See-through body of a pod for 25 wafers of 300 mm. Sizes in mm from the wafers' axis; z from the pod's underside.
- Door: 365 x 307, corners 22, centre z 165.5, face y 165.5. Its seal needs a flat land at y 141.
- Four door bolts, 26 x 4, at x ±129, y 152.5 to 156.5, reach 8 past its top and bottom; 47 N each, outward.
- Hoist plate: M4 screws at x ±45, y ±45, z 316 (314.5 at -45, 45); dowels 6.35 across at (0, 45) and 4.6 at (0, -45), down to z 319; 160 N up.
- Grounding strip: 8 x 1.5, from an eye under the hoist plate at (-45, 45) along y 51 to the handle on the -X side.
- Base plate: screws at (±107, -137), (±161, 129), (±45, 96), (0, -58), z 9; rests at (±44, -140), (±56, -141), (±50, 33), (±30, 113), (±100, 104), z 9.
- Wafer racks: 6.4 holes at (±151, 60), (±135, -72) for dowels, each with an O-ring round it and a screw from below; tops steadied.
- Handle spigots: 22 wide, y 38, out to x ±188, z 294 to 308.
- Purge sleeves: 26.8 across, at (±80, -139), (±76, 103).
- Rear card holder: M4 at x ±41, z 129.
- 10 mbar inside; 60 °C washing; wafers countable, the lowest at z 43, the rest 10 apart.
- 30,000 a year.

Counting wafers from outside asks for a clear plastic, and 10 mbar for a body without seams. I mould it in one piece in PC, with the core drawn out through the door opening.

The wall is about 3.5 mm. The core has 0.6° of draft, so floor, roof and sides spread slightly towards the door. A flat rear window carries a tick for each slot and the sprue's boss.

The hoist's 160 N enters through four posts, 40 N each, where roof ribs 2.4 mm thick cross. The pockets for the door bolts are open right through, so slides above and below can form them. The base plate's screws end in blind bosses under the floor, which keeps metal and leaks out of the wafer space. The racks' four holes do go through the floor: an O-ring round each dowel seals them, and their screws end inside the racks' feet. Twin ribs and a keeper rib under the roof steady the racks. Pads in the frame centre the door; the lower ones, which carry it, stand 0.3 mm higher.

The part in FreeCAD (millimetres):

```python
"""Shell."""

import math
import FreeCAD as App
import Part
from FreeCAD import Vector

DRAFT = 1
SLOPE = math.tan(math.radians(0.6))  # draft of the shell's deep core
DATUM = -1  # the load port's reference plane; the pod's underside is z = 0
SLOTS = 25
PITCH = 10
FIRST_WAFER = DATUM + 44
LEVELS = [FIRST_WAFER + PITCH * k for k in range(SLOTS)]
DOOR_W, DOOR_H, DOOR_R, DOOR_Y, DOOR_Z = 365, 307, 22, 165.5, DATUM + 166.5
KEY_X = 129
XY = App.Placement()
XZ = App.Placement(Vector(), App.Rotation(Vector(1, 0, 0), 90))  # its normal is -Y
YZ = App.Placement(Vector(), App.Rotation(Vector(1, 1, 1), 120))
DOOR = App.Placement(Vector(0, DOOR_Y, DOOR_Z), App.Rotation(Vector(1, 0, 0), 90))
PILOT_D = 2.9
BOSS_D = 9
WALL, HALF_W, FLOOR, ROOF, REAR, CORNER_R, EDGE_R = 3.5, 166, 22, 302, -176, 93, 10
WINDOW_X, WINDOW_Y, TICK_X = 67, -166, 63
SHOULDER = 24.5  # the gasket's seat, behind the door face
FRAME_OUTSIDE = [(0, 12.5), (3, 12.5), (3.5, 4.6, 1.5), (27.5, 3.7, 3.5), (28, -6, 1.5), (37.5, -6.4, 2), (39, -19)]  # depth, stand-off from the door's outline
FRAME_POCKET, FRAME_STEP = [(0, 1), (SHOULDER, 0.1, 1)], [(SHOULDER, -9.5), (34.5, -9.9)]
RIB_T, RIB_TOP, GRID = 2.4, 314.5, (22, 45, 69)
ARC_RIB_R, GUSSETS = 107, (146, 152)
POST = 45
POST_D = 11
POST_TOP = 316
INSERT_D = 5
POSTS = [(POST, POST, POST_TOP), (POST, -POST, POST_TOP), (-POST, -POST, POST_TOP), (-POST, POST, RIB_TOP)]  # the last carries the grounding strip's eye
HOLLOW_POSTS = {(0, POST): 6.5, (0, -POST): 5, (POST, 0): 5, (-POST, 0): 5}  # their bores: the wide one keys the flange
LUG_Y, LUG_Z, LUG_H = 38, 294, 14
SIDE_RIB_Y = 83
STUDS, STUD_END, GATE_END = [(-41, 129), (41, 129)], -179, -172
FORK_X, FORK_Z = 137, 289
KEEPER_Z = 292.5
BASE_SCREWS = [(s * x, y) for x, y in [(107, -137), (161, 129), (45, 96)] for s in (1, -1)] + [(0, -58)]
BASE_RESTS = [(s * x, y) for x, y in [(44, -140), (56, -141), (50, 33), (30, 113), (100, 104)] for s in (1, -1)]
PIPS = [(s * x, y) for x, y in [(41, -120), (71, -102), (41, -151)] for s in (1, -1)]
PAD_GAP, PAD_RISE = 0.4, 0.3  # round the door; the lower pads, which carry it, stand higher
DOOR_KEY_Y = 139  # a fin in the frame keeps out a door that is upside down
INLETS, OUTLETS = [(80, -139), (-80, -139)], [(76, 103), (-76, 103)]
SOCKET_R, SOCKET_TOP = 13.4, 21.5
PORT_FOOT = 7
SLOT_R = 151.5
FEET = [(151, 60, 0.5), (135, -72, 0.15)]
FOOT_D = 12.6
DOWEL_HOLE = 6.4
GROUND_SCREWS = [(s * x, y) for s in (1, -1) for x, y, _ in FEET]
DECK = 9
POST_Z = 20
SPIGOT_OUT = 188
SPIGOT_W = 22
STRIP_Y = 51
STRIP_W = 8
FLANGE_Z = DATUM + 330
DOOR_T = 22
ARM_W = 26
ARM_Z = 9


def floor_at(y):
    return FLOOR - SLOPE * y


def roof_at(y):
    return ROOF + SLOPE * y


def side_at(y):
    return HALF_W + SLOPE * y


def door_edge(depth):
    """The door's drafted edge: its stand-off from the outline at that depth."""
    return -0.8 * depth / DOOR_T


def on(plane, shape):
    """A copy of a shape, carried from XY to a plane."""
    return shape.transformed(plane.toMatrix())


def at(points, *shapes):
    """Copies of the shapes at each (x, y) point."""
    return [shape.translated(Vector(x, y, 0)) for x, y in points for shape in shapes]


def outline(points):
    """A closed wire through the points; a third number rounds that corner."""
    corners = []
    for before, point, after in zip(points[-1:] + points[:-1], points, points[1:] + points[:1]):
        corner = Vector(point[0], point[1], 0)
        if len(point) == 3:
            radius = point[2]
            a = (Vector(before[0], before[1], 0) - corner).normalize()
            b = (Vector(after[0], after[1], 0) - corner).normalize()
            half = a.getAngle(b) / 2
            reach = radius / math.tan(half)
            middle = corner + (a + b).normalize() * (radius / math.sin(half) - radius)
            corners.append([corner + a * reach, middle, corner + b * reach])
        else:
            corners.append([corner])
    edges = []
    for corner, following in zip(corners, corners[1:] + corners[:1]):
        if len(corner) == 3:
            edges.append(Part.Arc(*corner).toShape())
        edges.append(Part.LineSegment(corner[-1], following[0]).toShape())
    return Part.Wire(edges)


def slab(points, low, high, plane=XY):
    """The outline as a plate, from low to high above its plane."""
    plate = Part.Face(outline(points)).extrude(Vector(0, 0, high - low))
    return on(plane, plate.translated(Vector(0, 0, low)))


def both_sides(half):
    """Closes the +X half of an outline by its mirror image."""
    return half + [(-p[0], *p[1:]) for p in reversed(half)]


def peg(d, root, end, draft=DRAFT):
    """A round boss or cored hole, d across at its root."""
    height, foot, way = abs(end - root), Vector(0, 0, root), Vector(0, 0, end - root)
    if draft == 0:
        return Part.makeCylinder(d / 2, height, foot, way)
    return Part.makeCone(d / 2, d / 2 - height * math.tan(math.radians(draft)), height, foot, way)


def pilot(mouth, floor):
    """The cored hole for a thread-forming screw."""
    return peg(PILOT_D, mouth, floor, 0.5)


def pad(x, y, w, h, root, end, draft=DRAFT):
    """A drafted block or pocket about (x, y), w by h at its root."""
    height = abs(end - root)
    inset = height * math.tan(math.radians(draft))
    block = Part.makeWedge(-w / 2, 0, -h / 2, inset - h / 2, inset - w / 2,
                           w / 2, height, h / 2, h / 2 - inset, w / 2 - inset)
    turn = App.Rotation(Vector(1, 0, 0), 90 if end > root else -90)
    return on(App.Placement(Vector(x, y, root), turn), block)


def door_band(rows):
    """A solid through the door's outline, grown by each row's stand-off at its depth; a third number rounds that edge."""
    sections = []
    for depth, grow, *_ in rows:
        w, h, r = DOOR_W / 2 + grow, DOOR_H / 2 + grow, DOOR_R + grow
        sections.append(outline(both_sides([(w, -h, r), (w, h, r)])).translated(Vector(0, 0, depth)))
    band = Part.makeLoft(sections, True, True)
    for depth, _, radius in [row for row in rows if len(row) == 3]:
        band = band.makeFillet(radius, [e for e in band.Edges if abs(e.CenterOfMass.z - depth) < 0.1])
    return band


def hull(inset):
    """The shell's box, so far under its outer skin: round rear corners and a flat window between them."""
    front, rear, window, step = DOOR_Y - 32, REAR + inset, WINDOW_Y + inset, WINDOW_X + inset

    def side_view(y, *radius):
        return slab([(front, floor_at(front) + inset), (front, roof_at(front) - inset),
                     (y, roof_at(y) - inset, *radius), (y, floor_at(y) + inset, *radius)], -200, 200, YZ)

    middle = slab(both_sides([(step - 1, WINDOW_Y + 20), (step + 1, WINDOW_Y - 20)]), 0, 400)
    pane = middle.common(side_view(window, EDGE_R - inset))
    box = slab(both_sides([(side_at(front) - inset, front), (side_at(rear) - inset, rear, CORNER_R - inset)]), 0, 400)
    box = box.common(side_view(rear - 1))
    box = box.makeFillet(EDGE_R - inset, [e for e in box.Edges if e.CenterOfMass.y < front - 1
                                          and abs(e.CenterOfMass.z - DOOR_Z) > 100])
    return box.cut(middle).fuse(pane).removeSplitter()


def shell_room():
    """The wafer space and the door's pocket."""
    # Pads centre the door, and rise from the frame's mouth on ramps
    pads = [pad(s * (DOOR_W / 2 + 1), y, 5, 14, SHOULDER, 0, 2) for s in (1, -1) for y in (-110, 110)]
    pads += [pad(x, s * (DOOR_H / 2 + 1), 14, 5, SHOULDER, 0, 2) for s in (1, -1) for x in (-90, 90)]
    door = door_band([(0, 1.45), *[(depth, door_edge(depth) + PAD_GAP) for depth in (7, SHOULDER)]])
    pads = Part.makeCompound(pads).cut(door.translated(Vector(0, PAD_RISE, 0)))

    room = hull(WALL).fuse([on(DOOR, door_band(rows)) for rows in (FRAME_POCKET, FRAME_STEP)])
    room = room.fuse([on(XZ, p) for p in at([(0, DOOR_Z)], peg(7, -WINDOW_Y - WALL, -GATE_END - WALL, 3))])
    room = room.removeSplitter()
    # Twin ribs under the roof take the supports' fingers
    room = room.cut([on(XZ, pad(s * FORK_X + dx, FORK_Z + 8, 3.4, 16, 160, 85, 0.6)) for s in (1, -1) for dx in (-3, 3)])
    # A keeper rib holds each support's upper front corner out
    room = room.cut([on(XZ, pad(s * (SLOT_R - 0.9), KEEPER_Z + 6.3, 4.5, 16, 130, -62, 0.5)) for s in (1, -1)])
    fin = [pad(0, DOOR_KEY_Y, 3, 7, 35, 15), pad(0, DOOR_KEY_Y + 4, 3, 4, 35, SHOULDER + 1)]
    return room.cut([on(DOOR, solid) for solid in pads.Solids + fin])


def roof_rib(top, x=0, y=0, turn=0):
    """An upright rib along X, from the (x, z) points of its top edge, then turned about Z and moved to (x, y)."""
    foot = ROOF - 3
    rib = slab([(top[0][0], foot), *top, (top[-1][0], foot)], -RIB_T, RIB_T, XZ)
    rib = rib.common(pad(0, 0, 400, RIB_T, foot, RIB_TOP + 1))
    return on(App.Placement(Vector(x, y, 0), App.Rotation(Vector(0, 0, 1), turn)), rib)


def roof_ribs():
    def ramped(flat, end):
        return [(-end, ROOF), (-flat, RIB_TOP), (flat, RIB_TOP), (end, ROOF)]

    inner, middle, outer = GRID
    across = {inner: ramped(80, 104), middle: [(-159, RIB_TOP, 9), (159, RIB_TOP, 9)], outer: ramped(82, 100)}
    along = {inner: ramped(62, 89), middle: ramped(72, 104),
             outer: [(WINDOW_Y - 3, ROOF + 2), (-72, RIB_TOP), (72, RIB_TOP), (100, ROOF)]}
    return ([roof_rib(top, y=s * y) for y, top in across.items() for s in (1, -1)]
            + [roof_rib(top, x=s * x, turn=90) for x, top in along.items() for s in (1, -1)])


def spigot(grow, inner, root, end):
    """The D section of a handle's spigot, grown all round, from x = inner outward, narrowing from z = root to z = end."""
    slope = math.tan(math.radians(DRAFT))
    sections = []
    for z in (root, end):
        inset = abs(z - root) * slope
        radius = SPIGOT_W / 2 + grow - 2 - inset
        half = SPIGOT_W / 2 + grow - inset * math.tan(math.radians(45 - DRAFT / 2))
        back, out = inner + inset, SPIGOT_OUT + grow - inset
        wide = half + (out - back) * slope
        plan = outline([(back, LUG_Y - wide), (out, LUG_Y - half, radius), (out, LUG_Y + half, radius), (back, LUG_Y + wide)])
        sections.append(plan.translated(Vector(0, 0, z)))
    return Part.makeLoft(sections, True, True)


def shell_side():
    """Handle lug, side rib, rear rib and the roof's low ribs on the +X side."""
    rear_rib = slab([(WINDOW_Y, FLOOR + 2), (REAR - 4, FLOOR + 2, 6), (REAR - 4, ROOF + 3, 12), (WINDOW_Y, ROOF + 3)], 0, 100, YZ)
    rear_rib = rear_rib.common(on(XZ, pad(GRID[2] + 0.5, DOOR_Z, 3.6, 320, 160, 185)))

    lug = spigot(3.3, 150, LUG_Z, LUG_Z + LUG_H).cut(spigot(0.5, 145, LUG_Z + LUG_H, LUG_Z))
    ribs = [
        pad(HALF_W - 6, LUG_Y, 2, SPIGOT_W + 5, ROOF - 2, LUG_Z + LUG_H - 1),
        on(YZ, pad(SIDE_RIB_Y, (FLOOR + ROOF) / 2, RIB_T, 256, HALF_W - 1, HALF_W + 3, 3)),
        rear_rib,
        pad(GRID[2], WINDOW_Y + 4, 14, RIB_T, ROOF - 4, ROOF + 5),
    ]
    channel = STRIP_Y + STRIP_W / 2 + 2
    ribs.append(roof_rib([(GRID[2], RIB_TOP - 3), (159, RIB_TOP - 3, 7)], y=channel))
    ribs += [roof_rib([(channel, ROOF + 6), (100, ROOF)], x=x, turn=90) for x in GUSSETS]
    bead = [(ARC_RIB_R + u, z) for u, z in both_sides([(1.6, ROOF - 2), (0.8, ROOF + 3)])]
    start = App.Placement(Vector(), App.Rotation(Vector(0, 0, 1), -22)) * XZ
    ribs.append(on(start, Part.Face(outline(bead))).revolve(Vector(0, 0, 0), Vector(0, 0, 1), 44))
    return lug.fuse(ribs).removeSplitter()


def make_shell():
    part = hull(0).fuse(on(DOOR, door_band(FRAME_OUTSIDE)))
    part = part.cut(Part.makeBox(500, 500, 50, Vector(-250, -250, 2 - 50)))
    side = shell_side()
    part = part.fuse(roof_ribs() + side.Solids + side.mirror(Vector(0, 0, 0), Vector(1, 0, 0)).Solids)
    part = part.removeSplitter()
    # Posts with threaded inserts carry the hoist flange; the two hollow ones at x = 0 take its dowels
    part = part.fuse([peg(POST_D, ROOF - 2, top).translated(Vector(x, y, 0)) for x, y, top in POSTS])
    part = part.cut([peg(INSERT_D, top, ROOF - 0.5, 0).translated(Vector(x, y, 0)) for x, y, top in POSTS])
    part = part.fuse(at(HOLLOW_POSTS, peg(BOSS_D + 1.5, ROOF - 2, FLANGE_Z - 2)))
    part = part.cut([peg(bore, FLANGE_Z - 2, ROOF + 1).translated(Vector(x, y, 0)) for (x, y), bore in HOLLOW_POSTS.items()])
    # Latch pockets: the bolts bear on their front walls. They are open right through
    pocket_y, top = DOOR_Y - ARM_Z - 4.25, DOOR_Z + DOOR_H / 2
    latches = [(KEY_X, 0), (-KEY_X, 0)]
    part = part.fuse(at(latches, pad(0, pocket_y, 38, 16, top + 2, top + 12),
                        *[pad(x, pocket_y - 9, RIB_T, 4, top + 2, top + 10) for x in (-15, 15)]))
    part = part.cut(at(latches, pad(0, pocket_y, ARM_W + 5, 9, top + 12, top - 1),
                       pad(0, pocket_y, ARM_W + 5, 9, top - DOOR_H - 12, top - DOOR_H + 1)))
    # Under the floor: bosses for the base plate, sockets for the ports
    part = part.fuse(at(BASE_SCREWS + BASE_RESTS, peg(BOSS_D, FLOOR + 3, DECK)))
    part = part.cut([pilot(DECK, floor_at(y) - 0.5).translated(Vector(x, y, 0)) for x, y in BASE_SCREWS + BASE_RESTS])
    part = part.fuse(at(GROUND_SCREWS, peg(FOOT_D, FLOOR + 2, POST_Z)))
    part = part.cut(at(GROUND_SCREWS, peg(DOWEL_HOLE, POST_Z, FLOOR + 6, 0)))
    part = part.fuse([peg(3, FLOOR + 3, floor_at(y) - 1, 3).translated(Vector(x, y, 0)) for x, y in PIPS])
    part = part.fuse(at(INLETS + OUTLETS, peg(2 * SOCKET_R + 5.5, FLOOR + 3, PORT_FOOT)))
    part = part.cut(at(INLETS + OUTLETS, peg(2 * SOCKET_R, PORT_FOOT, SOCKET_TOP, 0.6), peg(21.4, SOCKET_TOP, FLOOR + 6)))
    # Rear window: studs for a card holder, the gate boss, a dimple, a tick at each slot
    part = part.fuse([on(XZ, p) for p in at(STUDS, peg(11, -WINDOW_Y - 1, -STUD_END),
                                            peg(13, -WINDOW_Y - 1, -WINDOW_Y + 1.5, 3))])
    part = part.cut([on(XZ, p) for p in at(STUDS, peg(INSERT_D, -STUD_END, -WINDOW_Y, 0))])
    part = part.fuse([on(XZ, p) for p in at([(0, DOOR_Z)], peg(24, -WINDOW_Y, -WINDOW_Y + 0.8, 80),
                                            peg(13, -WINDOW_Y - 1, -GATE_END, 3))])
    part = part.cut([on(XZ, p) for p in at([(50, DOOR_Z)], peg(8, -WINDOW_Y, -WINDOW_Y - 0.6, 45))])
    part = part.cut([on(XZ, pad(s * TICK_X, z, 5 if k % 5 == 4 else 2.5, 1, -WINDOW_Y, -WINDOW_Y - 0.4, 0))
                     for k, z in enumerate(LEVELS) for s in (1, -1)])
    return part.cut(shell_room()).removeSplitter()


result = make_shell()
Part.show(result)
```
